This is the floor of a drone's removable battery. Heights count from the deck on which it rests; lengths from the connector's centre.

- Case: 72 mm wide outside, 1.2 mm wall, bonded on. At its foot, 1.2 mm up, it reaches from 101.4 mm ahead to 16.5 behind; its front leans forward by 35° and its rear by 23.5°.
- Six lower cells lie across, 18.4 mm thick and 65 long, at 18.6 mm pitch. The rearmost is 1.6 mm ahead; their axes are 11 mm up. They are glued to this floor.
- Circuit board: underside 5 mm down, two M2 screws 7 mm ahead and 21 mm each side, in heat-set inserts 4 mm long for 3 mm holes. Its socket, 22 × 8 mm, points down.
- The deck has a well 52.8 mm wide and 9.9 deep, from 22.4 ahead to 8.4 behind.
- Two latches catch at 33 and 52 mm ahead, through deck slots 7.6 mm wide, from 24.1 to 28.7 mm off centre. Their catching edges lie 25.8 mm off centre and 12 mm down, and move 2 mm inward to release. In their guides the latches have 0.2 mm of play up and down.
- A foam seal in the deck stands 1 mm proud under the floor's edge and pushes the battery up.
- Load: 42 N upward, if someone snatches the aircraft up by its battery; that is about three and a half times the weight of the 1.2 kg that hangs from it.
- 300 a year.

Floor, board housing and catches all meet in this piece, with hollows and undercuts in several directions. At 300 a year I print it in PA12 powder, which needs no tool.

The floor is 1.2 mm thick. A lip 1.5 mm high locates the case for bonding, with 0.1 mm of play at each side, 0.4 in front and 0.5 behind. Twelve low saddles, two under each lower cell, keep the round cells in place.

The board sits in a hollow keel, 52 × 30 mm and 9.5 deep, which enters the deck's well. Its lower edge is tapered, so it finds the well before the contacts meet.

Four hooks, 7 mm wide and 2.5 thick, reach down through the slots. Each barb lies 0.5 mm below its latch and overlaps it by 1.4 mm. The latch's 2 mm of travel therefore frees it with 0.6 to spare. At 42 N a hook carries 10.5 N about 2 mm off its middle, which bends it with 3 MPa. The 1.2 mm floor at its root is weaker: over the hook's 7 mm the same moment gives 13 MPa, against about 45 that PA12 bears. The seal's push comes on top, but even twice the load makes only 26 MPa, and the glued cells stiffen the rest of the floor. The hooks' tips are bevelled to find the slots.

The latches need that 0.5 mm to close. One that rests on its guide sits 0.2 mm lower; over a gap of only 0.1 mm it would be 0.1 mm too low to pass over its barb, before any error of the print. The barbs' upper faces therefore lie 12.5 mm below the deck. That leaves 0.3 mm under a resting latch; the battery can then rise 0.7 mm at most, which the seal still takes up.

The part in build123d (millimetres):

```python
"""Battery base. The pack's floor: a lip for the case, saddles for the cells, a keel for the board and four hooks.

The deck's top is at z = 57 and the connector's centre at y = 90; -y is ahead and +x is left."""

from build123d import *

DECK = 57
DECK_FRONT = -11
DECK_REAR = 107
DRAFT = 0.6
SOCKET_Y = 90
PACK_HALF, PACK_TOP, PACK_WALL = 36, 95, 1.2
PACK_SIDE = [(DECK_FRONT + 0.4, DECK), (DECK_REAR, DECK), (90.5, PACK_TOP), (-37.2, PACK_TOP)]
CELL_D = 18.4
CELL_LENGTH = 65
CELL_PITCH = 18.6
CELL_LOW, CELL_RISE = (-4.6, 68), 16.2
SADDLE_X, SADDLE_HALF, SADDLE_HEIGHT = (20, 32), 4, 1.2
KEEL_HALF, KEEL_Y, KEEL_FOOT, PACK_BOARD_Z = 26, (68, 98), 47.5, 52
PACK_BOARD_HOLES = [(s * 21, 83) for s in (1, -1)]
HOOK_X, HOOK_Y, HOOK_T, HOOK_WIDTH, HOOK_BARB, HOOK_TIP, LEAD_IN = 26, (38, 57), 2.5, 7, 1.6, 40.4, 1
LATCH_Z = (45, 50)
ADD, CUT, KEEP = Mode.ADD, Mode.SUBTRACT, Mode.INTERSECT
HERE = Location()


def outline(corners, grow=0):
    """A face through corners (u, v) or (u, v, radius)."""
    face = Face(Wire.make_polygon([c[:2] for c in corners]))
    for u, v, radius in (c for c in corners if len(c) > 2 and c[2]):
        face = face.fillet_2d(radius, [face.vertices().sort_by_distance((u, v, 0))[0]])
    return Face(face.outer_wire().offset_2d(grow, kind=Kind.INTERSECTION)) if grow else face


def oblong(u0, u1, v0, v1, radius=0):
    return outline([(u0, v0, radius), (u1, v0, radius), (u1, v1, radius), (u0, v1, radius)])


def disc(d, at=(0, 0)):
    return Face(Wire.make_circle(d / 2, Plane(origin=(*at, 0))))


def both(corners):
    """Half an outline and its mirror image."""
    return [*corners, *((-c[0], *c[1:]) for c in reversed(corners))]


def across(axis, at):
    return {"x": Plane.YZ.offset(at), "y": Plane.XZ.offset(-at), "z": Plane.XY.offset(at)}[axis].location


def prism(axis, sketch, start, end, mode=ADD, on=HERE):
    way = Vector(*(axis == k for k in "xyz"))
    faces = [on * across(axis, start) * face for face in (sketch if isinstance(sketch, list) else [sketch])]
    extrude(faces, amount=end - start, dir=(on * Location(way)).position - on.position, mode=mode)


def rod(axis, d, start, end, spots=((0, 0),), mode=ADD, on=HERE):
    prism(axis, [disc(d, spot) for spot in spots], start, end, mode, on)


def block(x, y, z, mode=ADD, on=HERE):
    prism("z", oblong(*x, *y), *z, mode, on)


def drafted(sketch, base, tip, mode=ADD, angle=DRAFT):
    """A prism along z that narrows from its base to its tip, to leave a mould or to lead in."""
    for face in sketch if isinstance(sketch, list) else [sketch]:
        cone = Solid.extrude_taper(face if face.normal_at().Z > 0 else -face, (0, 0, abs(tip - base)), angle)
        add(Pos(0, 0, base) * (cone if tip > base else cone.mirror(Plane.XY)), mode=mode)


def left_to_right():
    """What has been built on the left holds for the right side too."""
    split(bisect_by=Plane.YZ, keep=Keep.TOP)
    mirror(about=Plane.YZ)


def pack(inset=0):
    with BuildPart() as part:
        prism("x", outline(PACK_SIDE, -inset), inset - PACK_HALF, PACK_HALF - inset)
        fillet([e for e in part.edges() if e.center().Z > DECK + inset + 1], 3 - inset)
    return part.part


def cell_spots():
    """(y, z, way its plus pole points) along the pack; each three in a row are one parallel group."""
    y, z = CELL_LOW
    return [(y + (k - 1) * CELL_PITCH / 2, z + CELL_RISE * (1 - k % 2), 1 - 2 * (k // 3 % 2)) for k in range(12)]


top, (front, rear) = DECK + PACK_WALL, KEEL_Y
barb, half = LATCH_Z[0] - 0.5, HOOK_WIDTH / 2  # a latch that rests on its guide, 0.2 lower, still passes over the barb
hook = [(HOOK_X, DECK), (HOOK_X, barb), (HOOK_X - HOOK_BARB, barb), (HOOK_X - HOOK_BARB, barb - 0.5), (HOOK_X + 0.6, HOOK_TIP),
        (HOOK_X + HOOK_T - LEAD_IN, HOOK_TIP), (HOOK_X + HOOK_T, HOOK_TIP + 2 * LEAD_IN), (HOOK_X + HOOK_T, DECK)]
taper = outline(both([(half - 1.5 * LEAD_IN, HOOK_TIP), (half, HOOK_TIP + 3 * LEAD_IN), (half, DECK)]))
keel = oblong(-KEEL_HALF, KEEL_HALF, front, rear, 2)
with BuildPart() as part:
    add(pack())
    block((-40, 40), (-40, 110), (top, PACK_TOP), CUT)
    inner = PACK_HALF - PACK_WALL - 0.1
    prism("z", oblong(-inner, inner, DECK_FRONT + 1.4, DECK_REAR - 3, 2), top, top + 1.5)
    prism("z", oblong(1.2 - inner, inner - 1.2, DECK_FRONT + 2.6, DECK_REAR - 4.2, 1), top, top + 1.5, CUT)
    for y, _, _ in cell_spots()[1::2]:
        block(SADDLE_X if y < front else (KEEL_HALF - 1.3, SADDLE_X[1]), (y - SADDLE_HALF, y + SADDLE_HALF), (top, top + SADDLE_HEIGHT))
    rod("x", CELL_D + 0.1, 0, CELL_LENGTH / 2 + 0.5, [(y, z) for y, z, _ in cell_spots()[1::2]], CUT)
    with BuildPart(mode=Mode.PRIVATE) as one:
        prism("y", outline(hook), -half, half)
        prism("x", taper, 0, PACK_HALF, KEEP)
    add([Pos(0, y) * one.part for y in HOOK_Y])
    prism("z", keel, KEEL_FOOT + LEAD_IN, DECK)
    drafted(keel, KEEL_FOOT + LEAD_IN, KEEL_FOOT, angle=40)
    prism("z", oblong(1.3 - KEEL_HALF, KEEL_HALF - 1.3, front + 1.3, rear - 1.3, 1), KEEL_FOOT + 1.2, top, CUT)
    rod("z", 5.6, KEEL_FOOT, PACK_BOARD_Z, PACK_BOARD_HOLES)
    rod("z", 3, KEEL_FOOT, PACK_BOARD_Z, PACK_BOARD_HOLES, CUT)
    block((0, 11.3), (SOCKET_Y - 4.3, SOCKET_Y + 4.3), (KEEL_FOOT, PACK_BOARD_Z), CUT)
    left_to_right()

result = part.part
```
